- Two of these stand on either side of a robot's left swing arm, both facing the same way. They hold its pivot, its damper and its travel stops.
- Datum: the pivot's axis in the piece's middle plane; x aft, y up.
- Four cross pins, 10 mm thick with M6 threads in their ends, butt against the piece at (0, 0), (47, 92), (72.9, 30.1) and (52, -27.5).
- The robot's base plate lies 56 mm below the pivot. M5 screws come up through it at x -2 and 57, 16 mm inboard of the middle plane.
- A wheel axle 17 mm thick passes at (95, -5.5) and swings 7 degrees each way about the pivot.
- The tyre's face runs 7.4 mm outboard of the outer piece's middle plane.
- The robot's side shell has a prop, 11 mm thick, that ends 0.3 mm before the outer piece's outboard face at (31, 80). A shell that is pushed in rests there, and stays off the tyre.
- Load at the pivot: 600 N, bumps included.
- Yearly need: 6,000.

The tyre leaves little room outboard, so the foot folds inboard, 24 mm from the middle plane. The outer cheek then clears the tyre by 7.4 - 1.5 = 5.9 mm.

At 6,000 a year a blanking die pays, and S235 sheet of 3 mm, zinc-plated, is enough. Even if the clamped joint slipped, 600 N on an M6 screw would press the hole with 600 / (3 x 6) = 33 MPa. The four pins, screwed between two cheeks, make a box that resists side loads.

The four pin holes are 6.6 mm. The plate narrows upward, as only the damper's pin and the side shell's prop need it there. Its slanting front edge runs 7.4 mm from the prop's middle, so the prop bears fully, with 7.4 - 5.5 = 1.9 mm to spare. Its rear edge stops at x 83, which leaves about 2 mm to the axle at the low end of its swing.

The foot has two 6.4 mm seats for M5 clinch nuts, so the module is screwed down from below without a spanner inside.

The model, in build123d:

```python
"""Left cheek."""

import functools
import math
from build123d import *

PLATE_Z, PLATE_T = 28, 4
PLATE_TOP = PLATE_Z + PLATE_T
TYRE_D = 165
ARM_L = 95
ARM_H = 24
AXLE_DROP = 5.5
PIVOT_Z = TYRE_D / 2 + AXLE_DROP
SWING = 7  # degrees each way: 11.6 mm up or down at the wheel's axle
DAMPER_AT = 47
DAMPER_L = 92
BUFFER_D = 18
BUMP_AT = Vector(0, 76, (ARM_H + BUFFER_D) / 2).rotate(Axis.X, SWING)
DROOP_AT = Vector(0, 55, -(ARM_H + BUFFER_D) / 2).rotate(Axis.X, -SWING)
CROSS_PINS = [(0, 0), (DAMPER_AT, DAMPER_L), (BUMP_AT.Y, BUMP_AT.Z), (DROOP_AT.Y, DROOP_AT.Z)]  # from the pivot
CHEEK_T, CHEEK_FOOT, CHEEK_SCREW_IN, CHEEK_SCREW_Y = 3, 24, 16, (-2, 57)
X, Y, Z = Vector(1, 0, 0), Vector(0, 1, 0), Vector(0, 0, 1)


def facing(point, way):
    """A place whose z looks along way, and whose x is level."""
    way = Vector(way)
    return Plane(Vector(point), X if abs(way.Z) > 0.99 else Z.cross(way), way).location


def slope(degrees):
    return math.tan(math.radians(degrees))


def bore(places, d, depth=12):
    """Round holes that reach depth to each side of their places."""
    with Locations(*places):
        Cylinder(d / 2, 2 * depth, mode=Mode.SUBTRACT)


def bent(points, t, radius=None):
    """The section of a sheet whose middle runs through points."""
    radius = radius or (t if t < 3 else 4)
    p = [Vector(q) for q in points]
    ways = [(b - a).normalized() for a, b in zip(p, p[1:])]
    edges, tips = [], []
    for shift in (t / 2, -t / 2):
        last = first = p[0] + Z.cross(ways[0]) * shift
        for corner, a, b in zip(p[1:], ways, ways[1:]):
            turn, back = math.copysign(1, a.cross(b).Z), (radius + t / 2) * slope(a.get_angle(b) / 2)
            centre = corner - a * back + Z.cross(a) * turn * (radius + t / 2)
            start, end = corner - a * back + Z.cross(a) * shift, corner + b * back + Z.cross(b) * shift
            edges += [Edge.make_line(last, start), Edge.make_three_point_arc(start, centre + (corner - centre).normalized() * (start - centre).length, end)]
            last = end
        tips.append((first, p[-1] + Z.cross(ways[-1]) * shift))
        edges.append(Edge.make_line(last, tips[-1][1]))
    return Face(Wire(edges + [Edge.make_line(a, b) for a, b in zip(*tips)]))


def strip(plane, points, t, width, radius=None):
    """A bent strip, half of its width to each side of the plane."""
    return Solid.extrude(plane.offset(-width / 2) * bent(points, t, radius), plane.z_dir * width)


@functools.cache
def make_left_cheek():
    """Drawn flat about the pivot: x runs aft, y up."""
    floor, back = PLATE_TOP - PIVOT_Z, ARM_L - 12
    with BuildPart() as cheek:
        with BuildSketch() as outline:
            Polygon((-14, floor + 8), (back, floor + 8), (back, 42), (DAMPER_AT + 10, DAMPER_L + 11), (DAMPER_AT - 12, DAMPER_L + 11), (-14, 12), align=None)
            fillet(outline.vertices().sort_by(Axis.Y)[2:], 8)
        extrude(amount=CHEEK_T / 2, both=True)
        add(strip(Plane.YZ.offset((back - 14) / 2), [(floor + 9, 0), (floor + CHEEK_T / 2, 0), (floor + CHEEK_T / 2, -CHEEK_FOOT)], CHEEK_T, back + 14, CHEEK_T))
        bore(CROSS_PINS, 6.6, 2)
        bore([facing((y, floor, -CHEEK_SCREW_IN), Y) for y in CHEEK_SCREW_Y], 6.4)
    return cheek.part


result = make_left_cheek()
```
